Fixed axle for a load wheel of a forklift truck; 960 a year.

- It spans two rocker plates, each 10 mm thick, with inner faces 120 mm apart and reamed 20 mm holes.
- It must hold the plates at that distance and stay in them without further parts.
- Between the plates it carries the wheel's bearing sleeve and a brake, both with 25 mm bores, which fill the 120 mm and are slid on by hand.
- The wheel load is up to 11.3 kN. The brake's torque goes into the plate by its own pegs.
- Nothing may stand out beyond the plates, since a leg passes 1 mm away.
- Wet, dirty warehouse floors.

With 1 mm beside the plates there is no room for nuts or clips, so the axle is pressed in at both ends. Its seats are 20.04 mm in diameter and 10 mm long, and end flush with the plates.

The middle is 24.96 mm, so sleeve and brake slide on. Its shoulders, 120 mm apart, set the distance between the plates.

Taken as a point load at mid-span, 11.3 kN on 130 mm between plate centres gives 367 Nm, or 240 MPa in the middle. Mild steel would yield there. Quenched and tempered 42CrMo4 bar has ample reserve and needs no heat treatment afterwards.

The piece is turned from a sawn slug and is the same at both ends, so it can't be fitted the wrong way round. Chamfers of 1 mm lead the ends into their holes.

CAD program (FreeCAD, mm):

```python
"""Wheel axle."""

import FreeCAD as App
import Part
from FreeCAD import Vector

SLIP = 0.04  # comes off a shaft that slides in
TIGHT = {20: 0.04, 25: 0.04, 40: 0.06, 50: 0.05, 55: 0.07}  # goes on to one that is pressed in: about twice the H7 tolerance of its bore, at 40 and 55 somewhat more
LEAD_IN = 1

PIN_D = 25
LOAD_WHEEL_W = 100
ROCKER_T = 10
WHEEL_GAP, BRAKE_OUT = 2, 18  # between a wheel and its plates; the brake stands on the leg's side
ROCKER_HALF = (WHEEL_GAP + LOAD_WHEEL_W + BRAKE_OUT) / 2  # to the inside of the rocker's plates
AXLE_END = 20

end, seat, journal = ROCKER_HALF + ROCKER_T, (AXLE_END + TIGHT[AXLE_END]) / 2, (PIN_D - SLIP) / 2
profile = Part.makePolygon([
    Vector(0, 0, -end),
    Vector(seat - LEAD_IN, 0, -end),
    Vector(seat, 0, -end + LEAD_IN),
    Vector(seat, 0, -ROCKER_HALF),
    Vector(journal - LEAD_IN / 2, 0, -ROCKER_HALF),
    Vector(journal, 0, -ROCKER_HALF + LEAD_IN / 2),
    Vector(journal, 0, ROCKER_HALF - LEAD_IN / 2),
    Vector(journal - LEAD_IN / 2, 0, ROCKER_HALF),
    Vector(seat, 0, ROCKER_HALF),
    Vector(seat, 0, end - LEAD_IN),
    Vector(seat - LEAD_IN, 0, end),
    Vector(0, 0, end),
    Vector(0, 0, -end),
])
axle = Part.Face(profile).revolve(Vector(0, 0, 0), Vector(0, 0, 1), 360)

result = axle
Part.show(result)
```
